The encoder at the back of a servo motor needs a housing that keeps water out to IP67 and carries the encoder socket. Behind the rear bracket's face, the datum, stands a 46.6 mm spigot, 2.5 mm high, with a 3.5 mm notch opposite the socket, and a steel cup of 37.6 mm that reaches 25 mm, is fixed to this part and has two 3.3 mm holes in its end, side by side 10 mm apart, and a 7.5 mm window under the socket. Four M3 threads lie 16.5 and 26.5 mm from the axis, one in each side, the top one left of the middle as seen from behind with the socket up; in the mirrored places, screw heads of 5.5 mm stand 1 mm proud. The socket's flange, 17 x 18.4 mm, sits 24 mm above the axis, centred at 15.3 mm, with an 8 mm boss and two M2 screws: one 5.6 mm right of its middle and 6.6 mm further back, the other as far left and forward. Stay within the motor's 60 mm square and 30 mm of length. It gets hot, near 117 C inside. Yearly: 50,000.

A shape with a room, a sealed seat and screw pads all in one suits injection moulding. PBT-GF30 V0 is stiff when hot and doesn't feed a flame.

The base is 7 mm high and follows the motor's outline out to the screws; behind it a 47 mm cup with walls of about 2 mm encloses the steel one. The whole is 27 mm long. Coring under the base thins its sections, and notches 1.5 mm deep clear the proud screw heads. Beside each notch a lump 5.5 mm thick stays, against walls of 2 mm: the first mouldings must be cut there and looked at for voids.

Two O-rings do the sealing. The one at the spigot has 1.5 mm cord in a 1.2 mm deep groove, and the socket's has 1 mm cord in 0.8 mm: both are squeezed by 20%. Under the socket the wall is 4.4 mm thick, so the threaded inserts sit in blind holes and can't leak.

A 3 mm key in the register sets the cover's angle, and two pegs in the ceiling set the steel cup's. The pegs are alike, so the cup also fits half a turn round: before it is fixed, its window must show in the socket's hole. A shallow groove runs across each side.

The part in FreeCAD (millimetres):

```python
"""Cover. z runs rearward from the rear bracket's face, the datum, and y up toward the socket.
Names that end in _Z are distances behind the motor's mounting face, which lies 78.5 ahead of the datum."""

import math
import FreeCAD as App
import Part
from FreeCAD import Vector

FLANGE = 60
RELIEF, RELIEF_R, RELIEF_DRAFT, LOBE_R = 20, 4.75, 1, 2  # corner reliefs clear the mounting screws
COVER_Z = 78.5
END_Z = 105.5
COVER_L = END_Z - COVER_Z
GLAND_W = 2
GLAND_DEPTH = 1.2
TIE_AT = (16.5, 26.5)
NOTCH_AT, NOTCH_R = (12, 22.5), 4  # room for a tie screw's head
COVER_REGISTER = 47
COVER_KEY_W = 3
COVER_KEY_R = 22
SHIELD_PEGS = 10
SHIELD_PEG_D = 3
BASE_T, BASE_INSET, CUP_D, CUP_R, CUP_WALL, MOULD_DRAFT = 7, 0.2, 47, 3, 2, 0.6
NOTCH_H, COVER_HOLE, SCREW_SEAT = 1.5, 3.4, (5.6, 0.7)
GROOVE_Z, GROOVE_W, GROOVE_L, GROOVE_DEPTH = 95.2, 2, 25, 0.8  # one in each side of the cup
ROOM_DEPTH, CORING_RADII, CORING_DEPTH, CEILING_Y = 3.7, (26.6, 28.4), 3.2, 19.6
SEAT_Y, SEAT_W, SEAT_END_Z, BAY_Z, BAY_W, BAY_FLARE = 24, 18.4, 103.4, 83, 13.4, 28
SOCKET_Z = 93.8
SOCKET_R = 2.8
SOCKET_SCREW_AT = (5.6, 6.6)
SOCKET_BOSS = 8
SOCKET_GLAND = (10.8, 0.8)
AXIS = Vector(0, 0, 1)


def tan(angle):
    return math.tan(math.radians(angle))


def cos(angle):
    return math.cos(math.radians(angle))


def turn(point, angle):
    return (point[0] * cos(angle) - point[1] * cos(angle - 90), point[0] * cos(angle - 90) + point[1] * cos(angle))


def deck(y, x=0, z=0):
    """A placement parallel to the top face, with its normal upward."""
    return App.Placement(Vector(x, y, z), App.Rotation(Vector(1, 0, 0), -90))


QUARTERS = (0, 90, 180, 270)
TIE_POINTS = [turn(TIE_AT, a) for a in QUARTERS]
COVER_POINTS = [turn((-TIE_AT[0], TIE_AT[1]), a) for a in QUARTERS]


def outline(inset=0):
    """The square with four corner reliefs that body, brackets and cover share, as (x, y, corner radius)."""
    lobe = RELIEF - (FLANGE / 2 - RELIEF - RELIEF_R) * tan(RELIEF_DRAFT) - inset
    root, edge = RELIEF + RELIEF_R * tan(RELIEF_DRAFT) - inset, FLANGE / 2 - inset
    corners = ((root, root, RELIEF_R + inset), (lobe, edge, LOBE_R - inset), (-lobe, edge, LOBE_R - inset))
    return [(*turn((x, y), a), r) for a in QUARTERS for x, y, r in corners]


def rectangle(x, y, length, width, r=0):
    """A rectangle centred on x, y, as (x, y, corner radius)."""
    return [(x + i * length / 2, y + j * width / 2, r) for i, j in ((-1, -1), (1, -1), (1, 1), (-1, 1))]


def drafted(corners, height, angle):
    """Extrudes counter-clockwise (x, y, corner radius) points from z = 0 with the walls leaning inward
    by the draft angle, or outward if that is negative."""
    points = [Vector(x, y, 0) for x, y, r in corners]
    lean, rise = height * tan(angle), Vector(0, 0, height)
    ends, rounds = [], []
    for i, point in enumerate(points):
        r = corners[i][2]
        before = (point - points[i - 1]).normalize()
        after = (points[(i + 1) % len(points)] - point).normalize()
        in_before, in_after = Vector(-before.y, before.x, 0), Vector(-after.y, after.x, 0)
        if r:
            bend = math.atan2(before.cross(after).z, before.dot(after))
            reach = r * math.tan(abs(bend) / 2)
            start, end = point - before * reach, point + after * reach
            start_top, end_top = start + in_before * lean + rise, end + in_after * lean + rise
            centre = start + in_before * math.copysign(r, bend)
            side = Part.makeLine(start, start_top)
            rounds.append([side.revolve(centre, Vector(0, 0, math.copysign(1, bend)), math.degrees(abs(bend)))])
        else:
            start = end = point
            start_top = end_top = point + (in_before + in_after) * (lean / (1 + in_before.dot(in_after))) + rise
            rounds.append([])
        ends.append((start, start_top, end, end_top))
    # the walls in order around the profile, each followed by its rounded corner
    walls = []
    for i, (start, start_top, _, _) in enumerate(ends):
        _, _, end, end_top = ends[i - 1]
        walls.append(Part.Face(Part.makePolygon([end, start, start_top, end_top, end])))
        walls += rounds[i]
    caps = []
    for z in (0, height):
        edges = [e for wall in walls for e in wall.Edges if abs(e.CenterOfMass.z - z) < 1e-5]
        caps.append(Part.Face(Part.Wire(edges)))
    return Part.makeSolid(Part.Shell(walls + caps))


def notches(height, grow=0):
    """The four corners that are cut back for the heads of the tie screws."""
    size = RELIEF + 2 * grow
    notch = drafted(rectangle(NOTCH_AT[0] + RELIEF / 2, NOTCH_AT[1] + RELIEF / 2, size, size, NOTCH_R + grow), height, 0)
    return [notch.rotated(Vector(), AXIS, a) for a in QUARTERS]


def fillet_end(shape, z, radius):
    """Rounds the edges of the flat face at z."""
    return shape.makeFillet(radius, [e for e in shape.Edges if abs(e.CenterOfMass.z - z) < 1e-4])


SOCKET_SCREW_POINTS = [(side * SOCKET_SCREW_AT[0], SOCKET_Z + side * SOCKET_SCREW_AT[1]) for side in (1, -1)]


def cover_outside():
    """The cover as one solid. Origin: the face that meets the rear bracket."""
    base = fillet_end(drafted(outline(BASE_INSET), BASE_T, 1), BASE_T, 0.4)
    cup = Part.makeCone(CUP_D / 2 + (COVER_L - BASE_T) * tan(MOULD_DRAFT), CUP_D / 2, COVER_L - BASE_T, Vector(0, 0, BASE_T))
    cup = fillet_end(cup, COVER_L, CUP_R)
    screw_seats = [Part.makeCone(SCREW_SEAT[0] / 2, SCREW_SEAT[0] / 2 - 0.05, SCREW_SEAT[1], Vector(x, y, BASE_T))
                   for x, y in COVER_POINTS]
    part = base.multiFuse([cup] + screw_seats).removeSplitter()

    groove_start = GROOVE_Z - COVER_Z - GROOVE_W / 2
    groove = Part.makeBox(FLANGE, GROOVE_L, GROOVE_W, Vector(-FLANGE / 2, -GROOVE_L / 2, groove_start))
    groove = groove.cut(Part.makeCylinder(CUP_D / 2 + (END_Z - GROOVE_Z) * tan(MOULD_DRAFT) - GROOVE_DEPTH,
                                          GROOVE_W, Vector(0, 0, groove_start)))
    part = part.cut(groove)

    # the flat seat of the socket
    length = SEAT_END_Z - COVER_Z - BASE_T
    wide = SEAT_W / 2 + 0.2
    narrow = wide - length * tan(MOULD_DRAFT)
    seat = drafted([(-narrow, -length / 2, SOCKET_R), (narrow, -length / 2, SOCKET_R),
                    (wide, length / 2, 0), (-wide, length / 2, 0)], 5, 0)
    seat = seat.transformed(deck(SEAT_Y - 5, 0, BASE_T + length / 2).toMatrix())
    return part.fuse(seat).removeSplitter()


def cover_side_cuts():
    """What the mould's slide forms from above: the bay in the base, the socket's hole and gland, two holes for inserts."""
    down = Vector(0, -1, 0)
    narrow = BAY_W / 2
    wide = narrow + 4 * tan(BAY_FLARE)
    bay = drafted([(-wide, -4, 0), (wide, -4, 0), (narrow, 0, 1), (-narrow, 0, 1)], FLANGE / 2 - SEAT_Y + 1, -1)
    bay = bay.transformed(deck(SEAT_Y, 0, BAY_Z - COVER_Z).toMatrix())
    socket = Vector(0, SEAT_Y, SOCKET_Z - COVER_Z)
    cuts = [
        Part.makeCone(SOCKET_BOSS / 2 + 0.1, SOCKET_BOSS / 2 + 0.02, 6, socket, down),
        Part.makeCylinder(SOCKET_GLAND[0] / 2, SOCKET_GLAND[1], socket, down),
    ]
    for x, z in SOCKET_SCREW_POINTS:
        at = Vector(x, SEAT_Y, z - COVER_Z)
        cuts += [Part.makeCylinder(1.5, 3, at, down), Part.makeCylinder(1, 3.6, at, down)]
    return bay.multiFuse(cuts)


def cover_room():
    """What the mould's core forms: register, gland, the encoder's room, the screws' holes and notches, and the coring."""
    register, inner, end = COVER_REGISTER / 2, CUP_D / 2 - CUP_WALL + 0.1, COVER_L - CUP_WALL
    lean = (end - ROOM_DEPTH) * tan(MOULD_DRAFT)
    room = Part.makeCone(inner + lean, inner, end - ROOM_DEPTH, Vector(0, 0, ROOM_DEPTH)).rotated(Vector(), AXIS, 90)
    x = -FLANGE / 2
    ceiling = Part.Face(Part.makePolygon([
        Vector(x, CEILING_Y, ROOM_DEPTH),
        Vector(x, FLANGE / 2, ROOM_DEPTH),
        Vector(x, FLANGE / 2, end),
        Vector(x, CEILING_Y - lean, end),
        Vector(x, CEILING_Y, ROOM_DEPTH),
    ])).extrude(Vector(FLANGE, 0, 0))
    room = fillet_end(room.cut(ceiling), end, CUP_R - CUP_WALL + 0.2)
    room = room.multiFuse([Part.makeCylinder(register + GLAND_W, GLAND_DEPTH), Part.makeCylinder(register, ROOM_DEPTH)])
    room = room.removeSplitter()
    room = room.cut(Part.makeBox(COVER_KEY_W, 2, ROOM_DEPTH - GLAND_DEPTH,
                                 Vector(-COVER_KEY_W / 2, -COVER_KEY_R - 2, GLAND_DEPTH)))
    for x in (SHIELD_PEGS / 2, -SHIELD_PEGS / 2):
        room = room.cut(Part.makeCylinder(SHIELD_PEG_D / 2, 1.5, Vector(x, 0, end - 1.5)))

    # the coring is interrupted around each tie screw
    lean = CORING_DEPTH * tan(1)
    coring = Part.makeCone(CORING_RADII[1], CORING_RADII[1] - lean, CORING_DEPTH)
    coring = coring.cut(Part.makeCone(CORING_RADII[0], CORING_RADII[0] + lean, CORING_DEPTH))
    gap = drafted(rectangle(math.hypot(*TIE_AT) - 3, 0, 8, 11), CORING_DEPTH, -1)
    for a in QUARTERS:
        coring = coring.cut(gap.rotated(Vector(), AXIS, a))
    coring = coring.rotated(Vector(), AXIS, math.degrees(math.atan2(*TIE_AT[::-1])))

    holes = [Part.makeCone(1.5, 1.4, CORING_DEPTH, Vector(x, y, NOTCH_H)) for x, y in TIE_POINTS]
    holes += [Part.makeCone(COVER_HOLE / 2 + 0.1, COVER_HOLE / 2, BASE_T + SCREW_SEAT[1], Vector(x, y, 0))
              for x, y in COVER_POINTS]
    return room.multiFuse(notches(NOTCH_H, 0.3) + coring.Solids + holes)


def make_cover():
    return cover_outside().cut(cover_room()).cut(cover_side_cuts()).removeSplitter()


result = make_cover()
Part.show(result)
```
